A robot's track is driven by a sprocket in two halves on one shaft. This is the half nearer the robot, whose teeth pass through windows in the track links.

Datum: inboard face of the teeth, z = 0; outboard is −z.
- Links: round 3.8 mm barrels at 8.2 mm pitch, 20 to a turn. Windows run from z = +0.5 to −2.7. Links may arrive off centre, and a worn track's pitch grows.
- Only two or three teeth are engaged at once.
- Shaft: a square, 6.43 mm across flats at its shoulder (z = 0), narrowing outboard by 0.6° a side, with corners turned to 8 mm. The shoulder is 14 mm across.
- The other half's 12 mm hub presses on this one at z = −8.
- A road wheel leaves 29 mm of radius.
- Stall torque 0.93 N m, either way.
- 6,000 a year, dry and dusty.

With so few teeth engaged, tooth shape comes first. Twenty teeth at 8.2 mm put the barrels on a 26.2 mm radius, where stall pulls 0.93 / 0.0262 = 35.5 N. Each seat has a 2 mm radius for the 1.9 mm barrel, plus a 0.8 mm flat for a stretched pitch. The flanks leave it at 8°, so little of the pull lifts the link.

Teeth are 2.2 mm thick, which leaves 0.5 mm each side in the window. Beyond the pitch circle both sides taper by 0.6 mm, to a 1.0 mm tip that draws in an off-centre link. The tips' 28 mm radius clears the road wheel.

ABS moulds all this in a plain two-plate tool, since every feature draws along the axis. The bore takes the square's own 0.6° as draft and is about 0.04 mm tight on it, so the half has no play. Its hub stands level with the teeth and seats on the shoulder. Ten arched spokes, 1.6 mm thick, join hub and rim.

The model, in CadQuery:

```python
"""Inner sprocket. Its teeth enter the links' windows. Its hub, level with their face, bears on the coupling's shoulder."""

from math import cos, hypot, pi, radians, sin, tan
import cadquery as cq

PITCH = 8.2
WALL = 1.8
PLAY = 0.2
LEAD_IN = 0.4
ROOT_R = 0.3
DRAFT_ANGLE, LEAN = 0.6, 0.1  # LEAN: the draft of a wall up to 10 deep
DRAFT = tan(radians(DRAFT_ANGLE))
TEETH, TIP_D, TOOTH_W, SEAT_R, SEAT_L, TIP_R = 20, 56, 2.2, 2, 0.8, 0.9  # SEAT_L: the gap's flat floor, room for a worn track's longer pitch
FLANK_ANGLE, FLANK_R, FLANK_ARC = 8, 4, 50  # at the seat the flank stands square to the pulling link, which so stays down on the short wrap even if slack
PITCH_R = PITCH / 2 / sin(pi / TEETH)
TOOTH_RELIEF = 0.6  # at the tip, on each side that passes a link's sole; it draws a link that arrives off centre onto the tooth
SPROCKET_W = 33
RING_D, RIM_BORE, RIM_T, RIM_SINK, RIM_DEPTH = 42.6, 37.6, 2, 1.2, 5.5
SPOKES, SPOKE_T, DRUM_D, DRUM_SINK, DRUM_DEPTH = 10, 1.6, 22, 5, 10
SOCKET_DEPTH = 14.5
NECK_D = 12
KEY_FLATS = 6
KEY_LEAD_IN = 1
INNER_HUB_L = 8
OUTER_HUB_END = SPROCKET_W - INNER_HUB_L
STEM_D = 8


def turned(points):
    """A closed outline of (radius, z), revolved about z."""
    return cq.Workplane("XZ").polyline(points).close().revolve(360, (0, 0, 0), (0, 1, 0))


def keyed_bore(z, length, along=0):
    """The bore that grips the flats of the coupling's tapered square and clears its corners, from so far along from its small end."""
    flats = KEY_FLATS + 2 * along * DRAFT
    plane = cq.Workplane("XY", origin=(0, 0, z))
    square = plane.rect(flats, flats).extrude(length, taper=-DRAFT_ANGLE)
    return plane.circle((STEM_D + PLAY) / 2).extrude(length, taper=-DRAFT_ANGLE).intersect(square)


def tooth_relief(depth, way):
    """The wedge that comes off the teeth's side at that depth, from the pitch circle out past their tips."""
    beyond = TIP_D - PITCH_R
    return turned([(PITCH_R, -depth), (beyond, -depth), (beyond, 2 * way * TOOTH_RELIEF - depth)])


def tooth_gap():
    """The gap between two teeth, about the seated barrel."""
    flank = radians(FLANK_ANGLE)

    def seat(angle):
        return -SEAT_R * sin(angle), SEAT_L / 2 + SEAT_R * cos(angle)

    def face(turn):
        x, y = seat(flank)
        angle = flank + radians(turn)
        return x + FLANK_R * (sin(angle) - sin(flank)), y + FLANK_R * (cos(flank) - cos(angle))

    def mirrored(point):
        return point[0], -point[1]

    floor, seat_mid, foot = (-SEAT_R, SEAT_L / 2), seat((pi / 2 + flank) / 2), seat(flank)
    face_mid, tip = face(FLANK_ARC / 2), face(FLANK_ARC)
    return (
        cq.Workplane("XY")
        .moveTo(*floor)
        .threePointArc(seat_mid, foot)
        .threePointArc(face_mid, tip)
        .lineTo(*mirrored(tip))
        .threePointArc(mirrored(face_mid), mirrored(foot))
        .threePointArc(mirrored(seat_mid), mirrored(floor))
        .close()
        .extrude(-TOOTH_W)
    )


def spoked_ring():
    """The toothed ring, rim and spokes that both halves of a sprocket have. A tooth lies on +x."""
    drum, rim, ring = DRUM_D / 2, RIM_BORE / 2, RING_D / 2
    gap = tooth_gap().val()
    gaps = cq.Workplane("XY").polarArray(PITCH_R, 180 / TEETH, 360, TEETH).eachpoint(lambda loc: gap.moved(loc))

    # arched from the hub up to the rim
    half_foot = SPOKE_T / 2
    half_top = half_foot - DRUM_DEPTH / tan(radians(89))
    taper = (
        cq.Workplane("YZ")
        .polyline([(-half_foot, -DRUM_DEPTH), (half_foot, -DRUM_DEPTH), (half_top, 0), (-half_top, 0)])
        .close()
        .extrude(ring)
    )
    spoke = (
        cq.Workplane("XZ")
        .moveTo(rim + 1, -RIM_SINK)
        .lineTo(rim, -RIM_SINK)
        .tangentArcPoint((drum - LEAN, -DRUM_SINK), relative=False)
        .lineTo(drum - 1, -DRUM_SINK)
        .lineTo(drum - 1, -DRUM_DEPTH)
        .lineTo(drum, -DRUM_DEPTH)
        .lineTo(rim, -RIM_DEPTH)
        .lineTo(rim + 1, -RIM_DEPTH)
        .close()
        .extrude(SPOKE_T, both=True)
        .intersect(taper)
        .val()
    )
    spokes = cq.Workplane("XY").polarArray(0, 0, 360, SPOKES).eachpoint(lambda loc: spoke.moved(loc))

    teeth = (
        cq.Workplane("XY")
        .circle(TIP_D / 2)
        .extrude(-TOOTH_W)
        .cut(gaps)
        .edges("|Z")
        .filter(lambda e: hypot(e.Center().x, e.Center().y) > TIP_D / 2 - 0.01 and abs(e.Center().y) > 0.01)
        .fillet(TIP_R)
        .cut(cq.Workplane("XY").circle(ring).extrude(-TOOTH_W))
    )
    return (
        teeth
        .cut(tooth_relief(TOOTH_W, 1))
        .union(turned([(rim + LEAN, -RIM_SINK), (ring, -RIM_SINK), (ring + 1, -TOOTH_W), (rim + RIM_T + LEAN, -TOOTH_W - 1),
                       (rim + RIM_T, -RIM_DEPTH), (rim, -RIM_DEPTH)]))
        .union(spokes)
    )


DRUM_PROFILE = [(DRUM_D / 2 - LEAN, -DRUM_SINK), (DRUM_D / 2, -DRUM_DEPTH), (DRUM_D / 2 - SPOKE_T + LEAN, -DRUM_DEPTH), (DRUM_D / 2 - SPOKE_T, -DRUM_SINK - WALL)]

neck = NECK_D / 2
hub = (
    turned([(0, 0), (neck, 0), (neck + LEAN, -DRUM_SINK), *DRUM_PROFILE, (neck + LEAN, -DRUM_SINK - WALL), (neck, -INNER_HUB_L), (0, -INNER_HUB_L)])
    .edges("%CIRCLE")
    # the inside corners, where the web meets the neck and the drum
    .filter(lambda e: -INNER_HUB_L + 0.1 < e.Center().z < -0.1 and e.radius() < DRUM_D / 2 - 1)
    .fillet(ROOT_R)
)
key_lead_in = turned([(0, 0), (STEM_D / 2 + LEAD_IN, 0), (KEY_FLATS / 2, -KEY_LEAD_IN), (0, -KEY_LEAD_IN)])

half = (
    spoked_ring()
    .cut(tooth_relief(0, -1))
    .union(hub)
    .cut(keyed_bore(-INNER_HUB_L, INNER_HUB_L, OUTER_HUB_END - SOCKET_DEPTH))
    .cut(key_lead_in)
)

result = half
```
